At the top of a steel tower a ring frame holds four posts square. I need the corner piece of that ring, which joins two rails to each other and to the post: 160 a year, one shape for all four corners.

Datum: the inner corner of the post, 100 mm below the tower's top. The post wraps round the outside, with an inner bend radius of 5 mm. It reaches 106 mm along the front or rear and 206 mm along the side.

M12 bolts come through the post from outside, 50 mm above the datum: at 36 and 86 mm along the front or rear, and at 56 and 106 mm along the side. Fitters work from outside only.

The rails are channels 80 mm high, flush with the tower's top. One ends 100 mm from the datum along the front or rear, the other 130 mm along the side. Both are welded on.

Nothing may stand above the tower's top. Allow a push of 1 kN at the top, shared by the four corners.

Since nobody can hold a nut inside, the corner piece has to carry the threads. That sets its thickness: 12 mm gives an M12 bolt one diameter of thread in plain S235, with no loose or welded nuts.

It is a folded angle, 100 mm high, with legs of 100 and 130 mm that end where the rails begin, so each rail butts against an edge and is welded there, from the inside only: the post covers both joints, and a bead outside would hold it off. The piece is laser-cut, folded, drilled and tapped. The ring is powder-coated after welding, with the threads plugged.

The inner bend radius is 20 mm, so the outer one is 32 mm. That is far rounder than the post's inner 5 mm, and both legs lie flat against the post.

The four threaded holes are at mid-height. The piece is therefore the same when turned end for end, which makes the opposite hand. Its share of the push is 250 N, little for four M12 bolts.

The part in build123d (millimetres):

```python
"""Top corner."""

from build123d import *

HEIGHT = 5500
POST_T = 4
BLOCK_T = 12
CORNER_FRONT, CORNER_SIDE, CORNER_R = 100, 130, 20  # angles inside the posts, tapped one diameter deep
FRONT_COLUMNS, SIDE_COLUMNS = (40, 90), (60, 110)
TOP_CORNER = (HEIGHT - 100, 100, (50,), SIDE_COLUMNS)
X, Y, Z = Vector(1, 0, 0), Vector(0, 1, 0), Vector(0, 0, 1)
UP = (Align.CENTER, Align.CENTER, Align.MIN)


def holes(d, depth, way, points):
    """Holes in the piece being built, from each point along one way."""
    if points:
        with Locations(*[Plane(origin=point, z_dir=way) for point in points]):
            Cylinder(d / 2, depth, align=UP, mode=Mode.SUBTRACT)


def corner_at(sketch, *points):
    return [sketch.vertices().sort_by_distance((x, y, 0))[0] for x, y in points]


def angle_section(a, b, t, r, hand=1):
    """A folded angle: heel at the origin, leg a along hand * X, leg b along Y."""
    with BuildSketch() as section:
        Polygon(*[(0, 0), (hand * a, 0), (hand * a, t), (hand * t, t), (hand * t, b), (0, b)][::hand], align=None)
        fillet(corner_at(section, (hand * t, t)), r)
        fillet(corner_at(section, (0, 0)), r + t)
    return section.sketch


def corner_taps(level, hand=1):
    """Where each M12 thread begins, and its way."""
    _, _, rows, columns = level
    return [((hand * (x - POST_T), 0, z), Y) for x in FRONT_COLUMNS for z in rows] + [((0, y - POST_T, z), X * hand) for y in columns for z in rows]


level = TOP_CORNER
hand = 1
tapped = True

with BuildPart() as part:
    extrude(angle_section(CORNER_FRONT, CORNER_SIDE, BLOCK_T, CORNER_R, hand), level[1], dir=Z)
    for point, way in corner_taps(level, hand) if tapped else ():
        holes(12, BLOCK_T + 1, way, [point])

result = part.part
```
